- Purpose: an abutment under a machine's deck for the M5 screw that tensions a drive belt. The screw pushes a sliding motor plate and must stay where it is set.
- Datum: the screw's axis, horizontal, 12 mm below the deck's underside.
- The motor plate's edge lies square to the axis. Keep at least 5 mm clear of it at its middle setting, for it slides up to 4 mm each way.
- The screw is 30 mm long under its head, is turned from the far side with a spanner, and takes a thin lock nut.
- Load: about 600 N along the screw.
- A cable crosses 22 mm below the deck.
- Dry, closed base; 300 needed each year.

The block only has to hold a thread 12 mm below the deck, so it is a plain rectangle milled from 6061-T6 bar: 36 mm wide, 14 mm along the screw and 20 mm high. That stays 2 mm above the cable.

The M5 thread runs through all 14 mm, almost three diameters. With the block 6 mm from the motor plate, a 30 mm screw still leaves 10 mm behind it for the lock nut and for adjustment.

The push tries to roll the block about its edge: 600 N x 12 mm = 7.2 N m. Two M5 screws from above, 7 mm from that edge, hold it with about 510 N each. They stand 11 mm to either side of the jack screw, which leaves 6 mm of metal between the threads. Their blind holes end inside the block.

The model, in OpenSCAD:

```openscad
/* Jack block, drawn where it stands in the machine: z is the height over the floor, and the jack screw's axis runs along y at x = 17, z = 110, with the motor plate at -y. */

$fn = 96;
eps = 0.01;

PITCH = 0.8;  // M5
DECK_TOP = 132;
DECK_T = 10;
DECK_LOW = DECK_TOP - DECK_T;
MOTOR_X = 12;
MOTOR_PLATE_T = 10;
GEARBOX_JACK_Z = 110;
JACK_BLOCK = [36, 14, 20];
JACK_BLOCK_Y = 167;
JACK_BLOCK_HOLES = 22;
MOTOR_PLATE_MID = MOTOR_X + MOTOR_PLATE_T / 2;

// A blind thread, with three pitches of tap drill and the drill's point under it.
module tap(d, depth, pitch) {
    core = (d - pitch) / 2;
    bottom = depth + 3 * pitch;
    rotate_extrude()
        polygon([
            [0, eps], [0, -bottom - 0.6 * core], [core, -bottom],
            [core, -depth], [d / 2, -depth], [d / 2, eps]
        ]);
}

difference() {
    translate([MOTOR_PLATE_MID, JACK_BLOCK_Y, DECK_LOW - JACK_BLOCK[2] / 2])
        cube(JACK_BLOCK, center = true);

    translate([MOTOR_PLATE_MID, JACK_BLOCK_Y, GEARBOX_JACK_Z])
        rotate([90, 0, 0])
            cylinder(d = 5, h = JACK_BLOCK[1] + 2 * eps, center = true);

    for (side = [-1, 1])
        translate([MOTOR_PLATE_MID + side * JACK_BLOCK_HOLES / 2, JACK_BLOCK_Y, DECK_LOW])
            tap(5, 11.5, PITCH);
}
```
